- Carries the mains inlet, power supply and control board of a bench instrument above a moving carrier.
- Datum: x from the machine's rear, y from its centreline, z from the tops of four posts at x 30 and 168, y ±50 mm, with M4 threads.
- Inlet: snaps into a 2 mm panel, cut-out 47.5 x 27.5 mm, centred at z -25 mm and facing the rear at x 14.5 mm. Plugging in pushes with 50 N.
- Supply: 230 g, four M3 threads on 74 x 62 mm, centred at x 147 mm.
- Board: four holes on 58 x 46 mm, centred at x 55 mm, 6 mm above the surface.
- Mains and signal wires come up separately, near x 50 to 60 mm.
- Partition: a sheet that shuts the mains bay off from the carrier. Its top flange is screwed up against the underside with two M3 screws, at x 72 mm, y -15 and 38 mm.
- The metalwork must be earthed: two M4 points beside the inlet.
- Room: 111 mm wide; a portal starts at x 199 mm. The carrier passes 18 mm below, from x 60 mm on.
- 600 a year.

Inlet and supply need one earthed metal piece, so the shelf is steel, laser-cut and zinc-plated. The inlet's snaps call for 2 mm, and that thickness also holds self-clinching studs, nuts and standoffs.

A single bend makes it: a flat top, 108 mm wide, and a rear flange turned down 46 mm. The flange leaves 7 mm of metal under the inlet's cut-out and ends behind the carrier's path. A 50 N push at 25 mm from the bend gives 1,250 N mm; over 108 mm of width that is 17 MPa.

Two 4 mm holes beside the inlet take the earth studs. Two 16 mm holes with rubber grommets, 82 mm apart across the shelf, keep mains and signal wires apart.

The holes for clinched nuts and standoffs are drilled after bending.

The model, in FreeCAD:

```python
"""Shelf. Its origin is in the underside; the rear flange is bent down and carries the inlet."""

import math

import FreeCAD as App
import Part
from FreeCAD import Vector

LANE_Y = 50  # the posts stand this far to either side of the centreline
INLET_Z = 73
BASE_Z = 6
BASE_T = 8
BASE_TOP = BASE_Z + BASE_T
NEST = 1
SEAT_Z = BASE_TOP - NEST
POST_XS = (30, 168)
POST_L = 85
SHELF_Z, SHELF_X, SHELF_W, SHELF_T, SHELF_BEND, SHELF_DROP, SHELF_R = SEAT_Z + POST_L, (14.5, 197), 108, 2, 2, 46, 4
GROMMET_X = 60
MAINS_X = 48
GROMMET_Y = 41
GROMMET_HOLE = 16
INLET_CUT = (47.5, 27.5)
EARTH_YS, EARTH_Z, CLINCH_D = (30.5, 43), 62, 4.2  # hole for self-clinching M3 nuts and standoffs
PARTITION_X = 62
PARTITION_Y = (-30, 53)
PARTITION_BOLT_IN = (10, 15)
SUPPLY_X = 147
SUPPLY_PITCH = (74, 62)
BOARD_X = 55
BOARD_PITCH = (58, 46)
CLEAR = {3: 3.4, 4: 4.5}


def both(x, y):
    return [(x, -y), (x, y)]


def four(x, y, centre=0):
    return both(centre - x, y) + both(centre + x, y)


POSTS = [p for x in POST_XS for p in both(x, LANE_Y)]
SUPPLY_BOLTS = four(SUPPLY_PITCH[0] / 2, SUPPLY_PITCH[1] / 2, SUPPLY_X)
BOARD_BOLTS = four(BOARD_PITCH[0] / 2, BOARD_PITCH[1] / 2, BOARD_X)
GROMMETS = [(GROMMET_X, -GROMMET_Y), (MAINS_X, GROMMET_Y)]  # low voltage, mains
PARTITION_BOLTS = [(PARTITION_X + PARTITION_BOLT_IN[0], y) for y in (PARTITION_Y[0] + PARTITION_BOLT_IN[1], PARTITION_Y[1] - PARTITION_BOLT_IN[1])]

x0, x1 = SHELF_X
side = -SHELF_W / 2
bend_x = x0 + SHELF_T + SHELF_BEND


def bend(r):
    """A quarter circle about the axis of the bend, from the flange to the plate."""
    d = r * math.sqrt(0.5)
    return Part.Arc(
        Vector(bend_x - r, side, -SHELF_BEND),
        Vector(bend_x - d, side, -SHELF_BEND + d),
        Vector(bend_x, side, -SHELF_BEND + r),
    ).toShape()


flange = Part.makePolygon([Vector(x, side, z) for x, z in (
    (x0, -SHELF_BEND), (x0, -SHELF_DROP), (x0 + SHELF_T, -SHELF_DROP), (x0 + SHELF_T, -SHELF_BEND))])
plate = Part.makePolygon([Vector(x, side, z) for x, z in (
    (bend_x, 0), (x1, 0), (x1, SHELF_T), (bend_x, SHELF_T))])
profile = Part.Wire(flange.Edges + [bend(SHELF_BEND)] + plate.Edges + [bend(SHELF_BEND + SHELF_T)])
shelf = Part.Face(profile).extrude(Vector(0, SHELF_W, 0))

corners = [
    e for e in shelf.Edges
    if abs(e.CenterOfMass.y) > SHELF_W / 2 - 0.01
    and (e.CenterOfMass.x > x1 - 0.01 or e.CenterOfMass.z < -SHELF_DROP + 0.01)
]
shelf = shelf.makeFillet(SHELF_R, corners)

cuts = []
for d, holes in ((CLEAR[4], POSTS), (CLEAR[3], SUPPLY_BOLTS), (CLINCH_D, BOARD_BOLTS + PARTITION_BOLTS), (GROMMET_HOLE, GROMMETS)):
    for x, y in holes:
        cuts.append(Part.makeCylinder(d / 2, SHELF_T, Vector(x, y, 0)))

inlet = Part.makeBox(SHELF_T, INLET_CUT[0], INLET_CUT[1],
                     Vector(x0, -INLET_CUT[0] / 2, INLET_Z - SHELF_Z - INLET_CUT[1] / 2))
cuts.append(inlet.makeFillet(2, [e for e in inlet.Edges if abs(e.CenterOfMass.x - x0 - SHELF_T / 2) < 0.01]))
for y in EARTH_YS:
    cuts.append(Part.makeCylinder(4 / 2, SHELF_T, Vector(x0, y, EARTH_Z - SHELF_Z), Vector(1, 0, 0)))

result = shelf.cut(cuts)
Part.show(result)
```
